Design one half of a hollow ornamental link that is also the finger hold of a watch fob. Two equal halves meet at z = 0, one turned over about y, and are hard-soldered. Datum: the centre of the lower end, y up.

- Hold: at least 8 mm across.
- Lower end: a loop's two 1.3 mm legs, 2.7 mm high together in z, pass the wall at y = -1.35. Behind it their hooks reach z = ±1.95 and y = 0.6.
- Upper end: a twisted link of 1.5 mm wire reaches down to y = 8.9 inside. One leg leaves at z = +0.85, on a line from (0, 9.1) at 47° from y toward -x. The other leaves at z = -0.85 toward +x.
- Both are laid in before closing.
- The pull is 25 N, end to end.
- The closed link must vent in soldering and rinse after plating.
- Mass matters, so it can't be solid.
- 40,000 halves a year.

I strike it from 0.3 mm brass. One die makes both halves, because each half needs a notch for only one leg of the twisted link: turned over, the same notch serves the other.

The outline is a fan 13.4 mm long and 8.9 mm across, on a round boss of 1.5 mm radius. The fan stands 2.2 mm high and the boss 2.3 mm, so the loop's hooks fit beneath it. Radiating grooves on the fan and fine hatching on the boss are struck with the form.

The leg's notch is 1.7 mm wide and the loop's slot 1.4 mm. Both are open to the rim, so the halves close over wire already in place. The upper end wall stands inside the link's opening and keeps it captive.

Half-holes of 1.2 mm at the rim, across the boss and in the far end, let gas and liquid through. At the neck the closed section has about 3.2 mm² of metal, so 25 N gives only 8 MPa.

The model, in CadQuery:

```python
"""Fan shell."""

import cadquery as cq

SHEET = 0.3  # thickness of the brass, in both halves
FAN_H = 2.2  # each shell
FAN_L, FAN_EDGE, NECK = 11.9, 0.5, 1.8
FAN_CORNERS = [(NECK / 2, 3.5, 4.4), (5.1, 7.3, 1.2), (3.2, 8.9, 0.8), (2.2, FAN_L, 2.8)]  # x, y, radius
RAYS, RAY_R, RAY_DIP = [(2.6, 34), (3.3, 28), (4.4, 25), (6, 24)], 0.3, 1  # start, angle; they deepen outward
BOSS_R, BOSS_H = 1.5, FAN_H + 0.1
HATCH_COUNT, HATCH_PITCH, HATCH_R = 7, 0.3, 0.12
ENGRAVED = 0.05  # depth of the hatching, and of the rays where they start
NOTCH_Y, NOTCH_Z, NOTCH_ANGLE, NOTCH_D = 9.1, 0.85, 47, 1.7  # it points out from the centre of the fan's round end
SLOT_W, SLOT_H = 1.4, 2.9  # in the boss's end, for the neck of the loop
VENT_D = 1.2  # across the boss and in the far end, on the seam: the hollow vents and rinses through


def make_fan_outline():
    """The fan's outline, as a closed wire."""
    right = [(NECK / 2, 0), *(c[:2] for c in FAN_CORNERS)]
    left = [(-x, y) for x, y in reversed(right)]
    sketch = cq.Sketch().polygon([*right, *left, right[0]])
    for x, y, radius in FAN_CORNERS:
        for side in (1, -1):
            corner = cq.selectors.NearestToPointSelector((side * x, y, 0))
            sketch = sketch.reset().vertices(corner).fillet(radius)
    return sketch.reset().wires().val()


def make_fan_form(inset):
    """The fan shell's outside (inset 0) or inside (inset SHEET), as a solid."""
    form = cq.Workplane("XY").add(make_fan_outline()).toPending()
    if inset:
        form = form.offset2D(-inset)
    form = form.extrude(FAN_H - inset).faces(">Z").edges().fillet(FAN_EDGE - inset)
    for start, angle in RAYS:
        ray = (
            cq.Workplane("XY")
            .circle(RAY_R + inset)
            .extrude(FAN_L)
            .rotate((0, 0, 0), (1, 0, 0), -90 - RAY_DIP)
            .rotate((0, 0, 0), (0, 0, 1), -angle)
            .translate((0, start, FAN_H + RAY_R - ENGRAVED))
        )
        form = form.cut(ray)
    right_half = cq.Workplane("YZ").rect(4 * FAN_L, 4 * FAN_L).extrude(FAN_L)
    form = form.intersect(right_half).mirror("YZ", union=True)

    boss = (
        cq.Workplane("XY")
        .circle(BOSS_R - inset)
        .extrude(BOSS_H - inset)
        .faces(">Z")
        .edges()
        .fillet(FAN_EDGE - inset)
    )
    if not inset:
        hatching = (
            cq.Workplane("XZ", origin=(0, 0, BOSS_H + HATCH_R - ENGRAVED))
            .rarray(HATCH_PITCH, HATCH_PITCH, HATCH_COUNT, 1)
            .circle(HATCH_R)
            .extrude(BOSS_R, both=True)
        )
        boss = boss.cut(hatching)
    return form.union(boss)


# Front and back are alike. Notch and slot are open to the seam, so the shells close over link and loop
notch = (
    cq.Workplane("XZ", origin=(0, NOTCH_Y, 0))
    .slot2D(2 * NOTCH_Z + NOTCH_D, NOTCH_D, 90)
    .extrude(-FAN_L)
    .rotate((0, NOTCH_Y, 0), (0, NOTCH_Y, 1), NOTCH_ANGLE)
)
slot = cq.Workplane("XZ").slot2D(SLOT_H, SLOT_W, 90).extrude(BOSS_R)
boss_vent = cq.Workplane("YZ").circle(VENT_D / 2).extrude(1.5 * BOSS_R, both=True)
end_vent = cq.Workplane("XZ", origin=(0, FAN_L, 0)).circle(VENT_D / 2).extrude(2 * SHEET, both=True)

result = (
    make_fan_form(0)
    .cut(make_fan_form(SHEET))
    .cut(notch)
    .cut(slot)
    .cut(boss_vent)
    .cut(end_vent)
)
```
